This bracket closes the rear of a small servo motor, holds its fixed bearing and carries the encoder. Datum (mm): stator face z 0, shaft axis, X toward the leads.
- Stator: spigot 34 h6, 1.5 high; four M2.5 screws at radius 19, ±30° and ±150°, reach 4.7 in.
- Winding: 33.1 across to z 7; pins at radius 10.2 to z 7.5.
- Bearing: 15 × 5, from z 10.2; its clamp plate, reaching radius 14.2, takes two M2 screws from behind at (0, ±11.2), in collars 3.2 across that stand 0.8 toward the bracket.
- Encoder at z 14: bore 18, 2.8 deep; M2 at (0, ±15.3); 2 mm dowel at (15.3, 0). Its hub, 8.4 across, turns with the shaft from z 15.6 rearward. Cover screws M2.5 opposite the stator's.
- Power cap on flat x 19: M2.5 at y ±6.2, z 2.4; earth screw M2.5 at y 6.5, z 9.5. Three soldered-on 1.7 cores leave at y −3, z 7.85, through a rubber collar 7.3 × 3.6 outside, which keeps them from chafing.
- 59 N rearward, 24 N radial.
- 30,000 yearly.

At 30,000 a year a die casting in A380 pays, with metal cut only where a fit, a face, a hole or the winding's room needs it. Spigot recess and bearing seat are turned from the stator side together, so the bearing runs true to the stator.

The bearing stops against a shoulder 1.3 mm thick. 59 N over a sheared ring of π × 15 × 1.3 = 61 mm² is about 1 MPa. The seat is 0.15 shallower than the bearing, so the plate clamps the ring and not the casting. Four webs, 5.4 wide, tie the bearing boss to the wall. The boss stands out 2.5 behind as an 18 mm nose, which centres the encoder.

One M2.5 thread runs through each ear: the stator screw enters from the front and the cover screw from behind. The phase cores are already soldered on when the stator arrives, so their window, 7.3 × 3.6, opens to the stator face through a 2 mm slit.

The part in CadQuery (millimetres):

```python
"""Rear bracket."""

from math import cos, hypot, radians, sin, sqrt, tan
import cadquery as cq

FRAME = 38
FRONT_L, REAR_L = 14.5, 14
EAR_CREASE, EAR_SLOPE, EAR_R, EAR_BLEND = 14.1, 10, 2.5, 2
TIE_R, TIE_ANGLES = 19, (30, 150, 210, 330)
TIE_D = 2.5
LEAD_IN = 0.3
CAST_DRAFT = 1
CORE_DRAFT = 3
CAST_FILLET = 0.8
STOCK = 0.4
LAM_T, LAMS, END_LAMS = 0.5, 17, 3  # the end laminations are smaller and form the spigots
SPIGOT_D = 34
SPIGOT_DEPTH = 1.8
OUTER_CHEEK_H = 4.7
RING_T = 0.8
STACK_L = LAMS * LAM_T
CORE_L = STACK_L + 2 * END_LAMS * LAM_T
CORE_Z = FRONT_L - END_LAMS * LAM_T
REAR_Z = FRONT_L + STACK_L
JOINT_Z = REAR_Z + REAR_L
RING_Z = CORE_Z + CORE_L + OUTER_CHEEK_H
REAR_BEARING = (6, 8.9, 9.4, 15, 5)
SEAT_PLAY = 0.02
ROOM_D = 33.4
REAR_ROOM_DEPTH = 7.4  # reaches past the winding and the board on its end, which stop at z 7
REAR_WALL, REAR_FLOOR, REAR_BOSS_D, REAR_HOLE_D, WEB_W = 1.3, 2.4, 22, 12.5, 5.4
NOSE_D, NOSE_H = 18, 2.5  # the rear bearing's boss stands out behind and centres the encoder
RETAINER_AT = 11.2
RETAINER_EAR = 3
RETAINER_COLLAR, BEARING_NIP = 0.8, 0.15  # the ring stands proud of its seat by more than its width's tolerance
SEAT_Z = JOINT_Z + NOSE_H - REAR_WALL - REAR_BEARING[4]
SLIP = 0.01
POST_AT = 15.3
M2_CLEAR = 2.2
DOWEL_HOLE = 2.05
SHIM_Z = SEAT_Z + REAR_BEARING[4]
CAP_AT = 25.4
CAP_SCREW_Y = 6.2
WINDOW_Y = 3
WINDOW_L = 7.3
WINDOW_W = 3.6
SLIT_W = 2
EARTH_AT = (32.5, -6.5)
POWER_CORE_D = 1.7


def polar(r, angle):
    return r * cos(radians(angle)), r * sin(radians(angle))


def lean(angle, length):
    return length * tan(radians(angle))


TIES = [polar(TIE_R, a) for a in TIE_ANGLES]
POSTS = [(0, POST_AT), (0, -POST_AT)]
RETAINER_SCREWS = [(0, RETAINER_AT), (0, -RETAINER_AT)]
WINDOW_Z = RING_Z + RING_T + POWER_CORE_D / 2
SLIT_Y = WINDOW_Y - (WINDOW_L - WINDOW_W) / 2


def turned(points):
    """A profile of (radius, z), revolved about the motor's axis."""
    return cq.Workplane("XZ").polyline(points).close().revolve(360, (0, 0, 0), (0, 1, 0))


def drafted(outline, height, draft):
    """A solid that narrows from the outline along z; a negative draft widens it."""
    end = outline.offset2D(-lean(draft, abs(height)), "intersection")[0]
    return cq.Workplane(obj=cq.Solid.makeLoft([outline, end.translate(cq.Vector(0, 0, height))]))


def ear_height(x):
    return sqrt((FRAME / 2) ** 2 - EAR_CREASE**2) + lean(EAR_SLOPE, EAR_CREASE - x)


def body_section(z, pad):
    """The round body with its four ears; the corners at the outlets, at x = pad, stay sharp."""
    r, tip = FRAME / 2, -FRAME / 2
    crease_y, tip_y, pad_y = ear_height(EAR_CREASE), ear_height(FRAME / 2), ear_height(pad)
    section = (
        cq.Workplane(origin=(0, 0, z))
        .moveTo(pad, -pad_y)
        .lineTo(pad, pad_y)
        .lineTo(EAR_CREASE, crease_y)
        .threePointArc((0, r), (-EAR_CREASE, crease_y))
        .lineTo(tip, tip_y)
        .lineTo(tip, -tip_y)
        .lineTo(-EAR_CREASE, -crease_y)
        .threePointArc((0, -r), (EAR_CREASE, -crease_y))
        .close()
        .val()
    )
    section = section.fillet2D(EAR_BLEND, [v for v in section.Vertices() if abs(abs(v.X) - EAR_CREASE) < 0.01])
    return section.fillet2D(EAR_R, [v for v in section.Vertices() if v.X < tip + 0.01])


def webs(boss, z):
    """A bearing boss with four webs out to the wall."""
    r, end, side = boss / 2, FRAME / 2, WEB_W / 2
    root, mid = sqrt(r**2 - side**2), r * cos(radians(45))
    cross = (
        cq.Workplane(origin=(0, 0, z))
        .moveTo(end, -side)
        .lineTo(end, side)
        .lineTo(root, side)
        .threePointArc((mid, mid), (side, root))
        .lineTo(side, end)
        .lineTo(-side, end)
        .lineTo(-side, root)
        .threePointArc((-mid, mid), (-root, side))
        .lineTo(-end, side)
        .lineTo(-end, -side)
        .lineTo(-root, -side)
        .threePointArc((-mid, -mid), (-side, -root))
        .lineTo(-side, -end)
        .lineTo(side, -end)
        .lineTo(side, -root)
        .threePointArc((mid, -mid), (root, -side))
        .close()
        .val()
    )
    return cross.fillet2D(1.2, [v for v in cross.Vertices() if hypot(v.X, v.Y) < ROOM_D / 2])


def is_web_end(edge):
    """Whether a web meets the wall at this edge."""
    c = edge.Center()
    return edge.BoundingBox().zlen > 1 and abs(c.y) > 1 and hypot(c.x, c.y) > ROOM_D / 2 - 1


def rear_room():
    """What the die's core forms: room for coil ends and board, pockets between the webs, and the bearing seat with its stock"""
    top, floor, boss_z, shoulder = REAR_L + NOSE_H + STOCK, REAR_L - REAR_FLOOR, SEAT_Z + BEARING_NIP - REAR_Z - STOCK, SHIM_Z - REAR_Z - STOCK
    room, seat, hole = ROOM_D / 2, REAR_BEARING[3] / 2 - STOCK, REAR_HOLE_D / 2 - STOCK
    hollow = (
        turned([(0, -STOCK), (room, -STOCK), (room - lean(CORE_DRAFT, floor), floor), (0, floor)])
        .cut(drafted(webs(REAR_BOSS_D, boss_z), floor - boss_z, -CORE_DRAFT))
    )
    hollow = hollow.edges().filter(is_web_end).fillet(1)
    hollow = hollow.edges(">Z").fillet(CAST_FILLET)
    hollow = hollow.union(turned([(0, boss_z), (seat, boss_z), (seat - lean(CORE_DRAFT, shoulder - boss_z), shoulder), (hole, shoulder),
                                  (hole - lean(CORE_DRAFT, top - shoulder), top), (0, top)]))
    # Pockets for the retainer's collars
    for x, y in RETAINER_SCREWS:
        hollow = hollow.union(cq.Workplane(obj=cq.Solid.makeCone(1.85, 1.75, STOCK + RETAINER_COLLAR + 0.2, cq.Vector(x, y, boss_z))))
    return hollow


def rear_casting():
    """The rear bracket as it leaves the die, parted at its rear face; z = 0 lies on the stator."""
    top = REAR_L + STOCK
    pad = FRAME / 2 + STOCK + lean(CAST_DRAFT, top)
    nose = cq.Solid.makeCone(NOSE_D / 2 + STOCK + lean(CORE_DRAFT, NOSE_H), NOSE_D / 2 + STOCK, NOSE_H, cq.Vector(0, 0, top))
    return (
        drafted(body_section(top, pad), -(top + STOCK), CAST_DRAFT)
        .union(cq.Workplane(obj=nose))
        .cut(rear_room())
    )


def rear_face_profile():
    """Turned from the encoder side: the nose and the rear face."""
    nose, top = NOSE_D / 2 - SLIP / 2, REAR_L + NOSE_H
    return [(0, top), (nose - LEAD_IN, top), (nose, top - LEAD_IN), (nose, REAR_L), (FRAME, REAR_L)]


def rear_bore_profile():
    """Turned from the stator side: spigot recess, room for the coil ends, retainer face, bearing seat and the hub's way."""
    spigot, seat, face = (SPIGOT_D + SEAT_PLAY) / 2, (REAR_BEARING[3] + SLIP) / 2, RETAINER_AT + RETAINER_EAR + 0.3
    boss_z, shoulder = SEAT_Z + BEARING_NIP - REAR_Z, SHIM_Z - REAR_Z
    return [(spigot + LEAD_IN, 0), (spigot, LEAD_IN), (spigot, SPIGOT_DEPTH), (ROOM_D / 2, SPIGOT_DEPTH), (ROOM_D / 2, REAR_ROOM_DEPTH), (face, REAR_ROOM_DEPTH), (face, boss_z),
            (seat + LEAD_IN, boss_z), (seat, boss_z + LEAD_IN), (seat, shoulder), (REAR_HOLE_D / 2, shoulder), (REAR_HOLE_D / 2, REAR_L + NOSE_H + 1)]


PAD = cq.Plane(origin=(FRAME / 2, 0, -REAR_Z), xDir=(0, 0, 1), normal=(1, 0, 0))  # its x counts from the motor's front face, 23 before the stator face; its y runs toward -Y
PAD_TAPS = [(CAP_AT, CAP_SCREW_Y), (CAP_AT, -CAP_SCREW_Y), EARTH_AT]
PAD_DEPTH, DOWEL_DEPTH = 5, 2.6

bracket = (
    rear_casting()
    .cut(turned([(0, -1), (FRAME, -1), (FRAME, 0), *rear_bore_profile(), (0, REAR_L + NOSE_H + 1)]))
    .cut(turned([*rear_face_profile(), (FRAME, 2 * REAR_L), (0, 2 * REAR_L)]))
    .cut(cq.Workplane("YZ", origin=(FRAME / 2, 0, 0)).rect(2 * FRAME, 2 * FRAME).extrude(FRAME))
)

# M2.5 through each ear: the tie screw enters from the front, the cover screw from behind
bracket = bracket.cut(cq.Workplane().pushPoints(TIES).circle(TIE_D / 2).extrude(REAR_L))

# Retainer screws, encoder screws and the encoder's dowel
for points, diameter, depth in (
    (RETAINER_SCREWS, M2_CLEAR, REAR_L / 2 + 1),
    (POSTS, 2, REAR_L / 2 + 1),
    ([(POST_AT, 0)], DOWEL_HOLE, DOWEL_DEPTH),
):
    bracket = bracket.cut(cq.Workplane(origin=(0, 0, REAR_L)).pushPoints(points).circle(diameter / 2).extrude(-depth))

# Pad: window for the phases, a slit by which they slide in as the stator goes on, M2.5 for the cap and the earth lug
bracket = (
    bracket
    .cut(cq.Workplane(PAD).pushPoints([(WINDOW_Z, WINDOW_Y)]).slot2D(WINDOW_L, WINDOW_W, 90).extrude(-PAD_DEPTH))
    .cut(cq.Workplane(PAD).pushPoints([(WINDOW_Z - REAR_L / 2, SLIT_Y)]).rect(REAR_L, SLIT_W).extrude(-PAD_DEPTH))
    .cut(cq.Workplane(PAD).pushPoints(PAD_TAPS).circle(TIE_D / 2).extrude(-PAD_DEPTH))
)

result = bracket
```
